People near a sanding robot should see from behind and from the side that its disc is running. A white LED ring, 247 to 267 mm across and 3 mm thick, is stuck to the back of the dust shroud's rim. Design the cover that protects it from dust and knocks and turns its dots into an even glow. Seen from the rim's back face, the shroud's body rises through the middle, 241 mm across there and 240 mm at 21 mm height. The rim is 285 mm across, and sensors look past it, so nothing may stand out further. Two thin wires come in 125 mm from the centre. The yearly need is 150.

At 150 a year a mould this wide would hardly pay, and the part needs no strength beyond knocks. I have it sintered from white PA12 powder, which lets light through and scatters it, so the material is the diffuser.

The section is a rounded hood. It stands on the rim at 282 mm, inside the 285 mm limit, curves inward and ends close round the shroud's body at 241 mm. Light therefore leaves to the side as well as to the back.

It is 18 mm high, which puts the back wall 12 mm from the LEDs at their ring's inner edge, 11 mm at its middle and 8 mm at its outer edge. The single dots blend if they sit no more than about 8 mm apart. The wall is 2.2 to 2.5 mm thick, for a nearly even brightness. The rounded corners are easy to wipe. That is needed, because with the disc against a wall the top of the hood's side lies only 13 degrees from level, and dust settles there. One 4 mm hole, 125 mm from the centre, lets the wires in.

Set on dry, the cover would let dust in: a gap of 0.4 mm stays open all round the shroud's body, and the wires don't fill their hole. I can't bring the edge closer, because sintering holds 241 mm only to within about 0.7 mm. So the foot is glued to the rim all round with clear neutral-cure silicone, and a bead of the same closes the gap and the hole. This kind gives off no acetic acid, which would corrode the LEDs' copper. It cures for a day before the disc runs.

CAD program (CadQuery, mm):

```python
"""Light ring. The rim's back face is at z = 251, and the cover rises from it toward -z, up to z = 233.
Silicone holds its foot, and closes the gap round the shroud's body and the wires' hole."""

import cadquery as cq

RING_D = 285
DISC_D = 225
RIM_Z = 254
SHROUD_WALL = 3
LED_LEAD = (-108, -63)
LIGHT_RING_Z = (RIM_Z - 21, RIM_Z - SHROUD_WALL)


def spun(profile):
    """A profile of (diameter, z), revolved about z. A corner's third number is its radius."""
    points = [(c[0] / 2, c[1]) for c in profile]
    half = cq.Sketch().polygon(points + points[:1])
    for c in profile:
        if len(c) > 2:
            corner = cq.selectors.NearestToPointSelector((c[0] / 2, c[1], 0))
            half = half.reset().vertices(corner).fillet(c[2])
    return cq.Workplane("XZ").placeSketch(half.reset()).revolve(360, (0, 0, 0), (0, 1, 0))


inner, (top, seat) = DISC_D + 10 + 2 * SHROUD_WALL, LIGHT_RING_Z
ring = spun([(RING_D - 3, seat), (RING_D - 8, seat - 11, 8), (inner + 12, top, 5), (inner, top), (inner, top + 2.5),
    (inner + 10.5, top + 2.5, 2.5), (RING_D - 12.8, seat - 10, 5.5), (RING_D - 8.2, seat)])
lead_hole = cq.Workplane("XY").workplane(offset=top).center(*LED_LEAD).circle(4 / 2).extrude(seat - top)

result = ring.cut(lead_hole)
```
